At the far end of two belt drives in a desktop robot, the belt turns back round a free wheel. Please design that wheel. There are two in each machine, so 600 a year.

The belt is 15 mm wide with a 3 mm tooth pitch, and its toothed side lies on the wheel. The driving pulley is about 18 mm across and the two strands should run nearly parallel. The wheel turns on two 688 bearings, 8 x 16 x 5, on a fixed pin. A sleeve holds their inner rings 8 mm apart, and the outer faces of the bearings may not stand out of the wheel.

Belt speed is 400 mm/s. At a stall both strands together pull with up to 240 N. The belt must not climb off if the pin leans a little. The drive is under covers, dry and indoors.

Two 5 mm bearings 8 mm apart make the wheel 18 mm long. It is turned from 6061-T6 bar.

A running face of 20 mm is the smallest round size that leaves 2 mm of metal over a 16 mm bearing, and it is close to the pulley's diameter, so the strands stay nearly parallel. The face is plain: the wheel transmits no torque, and the belt presses on it with a mean of only 240 / (20 x 15) = 0.8 MPa. Only the rounded tips of the teeth touch it: if they bear on 1 mm of each 3 mm pitch, they press with 3 x 0.8 = 2.4 MPa, still little for aluminium. At 400 mm/s it turns at less than 400 rpm.

Flanges 24 mm across and 1 mm thick leave 16 mm for the 15 mm belt and keep it on if the pin leans. The bearing seats are 15.99 mm, a light press. Between them the bore narrows to 14 mm, so each outer ring has a 1 mm shoulder to stop against.

CAD program (build123d, mm):

```python
"""Idler."""

import math
from types import SimpleNamespace as Sizes
from build123d import *

HTD3M = Sizes(pitch=3, teeth=20, d=18.34, back=1.3, width=15, flange=23, hub=(18, 10), bore=8, set_screw=4, groove=(2, 1.1), clamp=18.5)
IDLER_D = 20
IDLER_FLANGE = 24
BEARING_688 = (8, 16, 5)


def outline(corners):
    """A closed outline through (x, y) corners; a third number rounds that corner."""
    spots, path = [Vector(c[0], c[1]) for c in corners], []
    for k, corner in enumerate(corners):
        p, r = spots[k], corner[2] if len(corner) > 2 else 0
        a, b = (spots[k - 1] - p).normalized(), (spots[(k + 1) % len(spots)] - p).normalized()
        half = math.radians(a.get_angle(b)) / 2
        path.append([p + a * (r / math.tan(half)), p + (a + b).normalized() * (r / math.sin(half) - r), p + b * (r / math.tan(half))] if r else [p])
    with BuildSketch() as sketch:
        with BuildLine():
            for here, ahead in zip(path, path[1:] + path[:1]):
                if len(here) == 3:
                    ThreePointArc(*here)
                if (here[-1] - ahead[0]).length > 1e-6:
                    Line(here[-1], ahead[0])
        make_face()
    return sketch.sketch


def turned(profile, mode=Mode.ADD):
    """Revolves (radius, z) corners about z."""
    revolve(Plane.XZ * outline(profile), Axis.Z, mode=mode)


belt = HTD3M

(_, seat, width), length, r = BEARING_688, belt.width + 3, IDLER_D / 2
s = seat / 2 - 0.005  # N7 seat for two 688 bearings
half = [(7, width), (s, width), (s, 0.3), (s + 0.3, 0), (IDLER_FLANGE / 2, 0), (IDLER_FLANGE / 2, 1), (r, 1)]
with BuildPart() as wheel:
    turned(half + [(x, length - z) for x, z in reversed(half)])

result = wheel.part
```
